An encoder on the back of a motor needs a cover that keeps coolant out and carries its cable connector. The mounting face is zero. It is a ring, 89 mm inside and 100 mm outside, with bosses for four M4 threads at 42 mm radius on the diagonals. Within it three pads stand 6.5 mm proud of the face, and their outer edges are turned to a pilot of 62.84 mm. A rubber gasket, 1 mm thick and 95.2 mm across, lies between and should end at 0.8 mm.

The encoder is 46 mm across, with mounting lugs out to 30.3 mm radius at its foot and a cable socket out to 29.4 mm on its side, and ends 31.5 mm behind the face; its wires loop round it at 27 mm radius. The connector is an MS3102 receptacle of shell size 20, pointing up, with its centre 21 mm behind the face. It has a 38.1 mm square flange, M3 screws 29.4 mm apart, a 28 mm back and solder cups reaching 11 mm below the flange. Its seat may lie up to 60 mm above the axis, and 66 mm is free behind the face. The motor is IP65, and 20,000 covers are needed yearly.

The shape is a barrel with a square block on top, and I die-cast it in A380. The barrel draws straight off the core; the opening under the connector lies across that pull, so the die needs one slide. Walls are 3 to 4 mm, the roof under the connector is 5 to 6 mm in the middle and 10 mm at the two shoulders that take its screws, and the end lies 42 mm behind the mounting face.

The mouth is bored to 63 mm, which gives 0.16 mm of play on the pilot. The gasket lies in a step 0.8 mm deep. Outside it a narrow rim bears on the mounting face, except across the flat top, so tightening the screws can't crush the rubber further.

The connector's seat is milled 47 mm above the axis. With its own 0.8 mm gasket the solder cups end at 36.8 mm, clear of the wires at 27 mm. Its M3 threads are blind, 8 mm drilled in 10 mm of metal, so water can't follow the screws inside. Twenty-four fins run along the barrel.

CAD program (FreeCAD, mm):

```python
"""Encoder cover. z runs back along the motor's axis and y up; the mounting face lies at z = 174."""

import FreeCAD as App
import Part
from FreeCAD import Vector
from math import cos, radians, sin, sqrt, tan

BELL_REAR = 174
LENGTH = 216
SIGNAL_AT = 195
STOCK, DRAFT = 0.5, 1.2
LEAN = tan(radians(DRAFT))
BELL_R = 50
ENCODER_AT = 180.5
COVER_PILOT = 63
GASKET_FITTED = 0.8
GASKET_SEAT_R = 48
COVER_AT = BELL_REAR + GASKET_FITTED
COVER_FLANGE_T, COVER_SCREW_R, COVER_SCREW_ANGLES = 4.2, 42, (45, 135, 225, 315)
BARREL_R, COVER_WALL, BLOCK_W, BLOCK_TOP, BLOCK_ROOF = 35, 3, 41, 47, 5
FIN_R, FIN_T, FIN_FIRST, FIN_PITCH, FINS = 38.5, 2.8, 132, 12, 24
SOCKET_PITCH = 29.4
SOCKET_HOLE = 29
SOCKET_TAPPED, SOCKET_DRILLED, SOCKET_BOSS = 7, 8, 10  # blind, so that no water follows the screws
SOCKET_SCREWS = [(x * SOCKET_PITCH / 2, y * SOCKET_PITCH / 2) for x in (-1, 1) for y in (-1, 1)]
PITCH = {3: 0.5, 4: 0.7, 6: 1}
CLEAR = {3: 3.4, 4: 4.5, 6: 6.6}
Y, Z = Vector(0, 1, 0), Vector(0, 0, 1)


def polar(r, angle):
    return r * cos(radians(angle)), r * sin(radians(angle))


def mirrored(points):
    """A whole outline from its half below the x axis."""
    return [*points, *((x, -y, *r) for x, y, *r in reversed(points))]


def both_sides(points):
    """A whole outline from its half right of the y axis."""
    return [*points, *((-x, y, *r) for x, y, *r in reversed(points))]


def outline(points, z):
    """A closed wire at z through points (x, y) or, at square corners, (x, y, corner radius); the last is sharp."""
    corners = [Vector(p[0], p[1], z) for p in points]
    edges, last = [], corners[-1]
    for i, corner in enumerate(corners):
        if len(points[i]) > 2:
            radius = points[i][2]
            back = (corners[i - 1] - corner).normalize() * radius
            on = (corners[i + 1] - corner).normalize() * radius
            start, end = corner + back, corner + on
            middle = corner + (back + on) * (1 - sqrt(0.5))
            edges.append(Part.LineSegment(last, start).toShape())
            edges.append(Part.Arc(start, middle, end).toShape())
            last = end
        else:
            edges.append(Part.LineSegment(last, corner).toShape())
            last = corner
    return Part.Wire(edges)


def drafted(profile, z, height, draft):
    """A drafted solid up from z; profile(inset) gives the outline's points, drawn in by the inset."""
    inset = height * tan(radians(draft))
    return Part.makeLoft([outline(profile(0), z), outline(profile(inset), z + height)], True, True)


def section(points):
    """A half section (radius, z), revolved about z."""
    corners = [Vector(r, 0, z) for r, z in points]
    return Part.Face(Part.makePolygon([*corners, corners[0]])).revolve(Vector(0, 0, 0), Z, 360)


def at(r, angles, z=0):
    return [Vector(*polar(r, a), z) for a in angles]


def point_length(d):
    """Length of a carbide drill's 140 degree point."""
    return d / 2 * tan(radians(20))


def blind_hole(d, depth, drilled):
    """A hole down from z = 0, tapped to `depth` and ending in the drill's point."""
    core = d - PITCH[d]
    return section([(0, 0), (d / 2, 0), (d / 2, -depth), (core / 2, -depth), (core / 2, -drilled),
                    (0, -drilled - point_length(core))])


def rounded_end(core):
    """A core with its end edges rounded, but for the one hidden in the barrel."""
    end = LENGTH - COVER_WALL
    return core.makeFillet(1, [e for e in core.Edges if abs(e.CenterOfMass.z - end) < 0.01 and e.BoundBox.YMax > 5])


def cover_room():
    """The space for the encoder and its connector; two shoulders under the roof take the connector's threads."""
    face = BELL_REAR - STOCK
    deep = LENGTH - COVER_WALL - face
    radius = COVER_PILOT / 2 - 0.3
    room = rounded_end(Part.makeCone(radius, radius - deep * LEAN, deep, Vector(0, 0, face)))
    for half, roof in ((BLOCK_W / 2 - COVER_WALL, BLOCK_TOP - SOCKET_BOSS + 0.3), (SOCKET_PITCH / 2 - 3, BLOCK_TOP - BLOCK_ROOF)):
        def profile(inset):
            return both_sides([(half - inset, inset), (half - inset, roof - inset, 3 - inset)])
        room = room.fuse(rounded_end(drafted(profile, face, deep, DRAFT))).removeSplitter()
    return room


def cover_port():
    """The cored opening under the connector."""
    return Part.makeCone(SOCKET_HOLE / 2 - 0.8, SOCKET_HOLE / 2 - 0.2, 9.5, Vector(0, BLOCK_TOP - 6.5, SIGNAL_AT), Y)


def cover_casting():
    face = BELL_REAR - STOCK
    base, tall = Vector(0, 0, face), LENGTH - face
    top = BLOCK_TOP + 0.3 + tall * LEAN

    def block(inset):
        return both_sides([(BLOCK_W / 2 - inset, inset), (BLOCK_W / 2 - inset, top - inset)])

    def fin(inset):
        root, side = FIN_T / 2 + 1.8 - inset, FIN_T / 2 - inset
        return mirrored([(BARREL_R - 2.5 + inset, -root), (BARREL_R - 0.25 - inset, -root),
                         (BARREL_R - 0.25 - inset, -side, 0.8 + inset), (FIN_R - inset, -side)])

    casting = Part.makeCone(BARREL_R, BARREL_R - tall * LEAN, tall, base)
    casting = casting.fuse(drafted(block, face, tall, DRAFT)).removeSplitter()
    casting = casting.makeFillet(1, [e for e in casting.Edges
                                     if abs(e.CenterOfMass.z - LENGTH) < 0.01 and e.CenterOfMass.y < BLOCK_TOP])
    first = drafted(fin, face, tall - 1.2, 1)
    fins = [first.rotated(Vector(0, 0, 0), Z, FIN_FIRST + k * FIN_PITCH) for k in range(FINS)]
    flange_t = COVER_AT + COVER_FLANGE_T - face
    flange = Part.makeCone(BELL_R, BELL_R - flange_t * tan(radians(3)), flange_t, base)
    casting = casting.multiFuse([*fins, flange]).removeSplitter()
    return casting.cut(cover_room()).cut(cover_port())


r, end = COVER_PILOT / 2, ENCODER_AT + 1

# the mounting face and the connector's face are machined flat
kept = Part.makeBox(120, 60 + BLOCK_TOP, 60, Vector(-60, -60, BELL_REAR))
cover = cover_casting().common(kept)
cover = cover.cut(section([(0, BELL_REAR), (GASKET_SEAT_R, BELL_REAR), (GASKET_SEAT_R, COVER_AT), (r + 0.4, COVER_AT), (r, COVER_AT + 0.4),
                           (r, end), (0, end)]))
for place in at(COVER_SCREW_R, COVER_SCREW_ANGLES, COVER_AT):
    cover = cover.cut(Part.makeCylinder(CLEAR[4] / 2, COVER_FLANGE_T, place))
cover = cover.cut(Part.makeCylinder(SOCKET_HOLE / 2, SOCKET_BOSS + 1, Vector(0, BLOCK_TOP, SIGNAL_AT), -Y))
for x, y in SOCKET_SCREWS:
    hole = blind_hole(3, SOCKET_TAPPED, SOCKET_DRILLED)
    hole.Placement = App.Placement(Vector(x, BLOCK_TOP, SIGNAL_AT - y), App.Rotation(Vector(1, 0, 0), -90))
    cover = cover.cut(hole)

result = cover.removeSplitter()
Part.show(result)
```
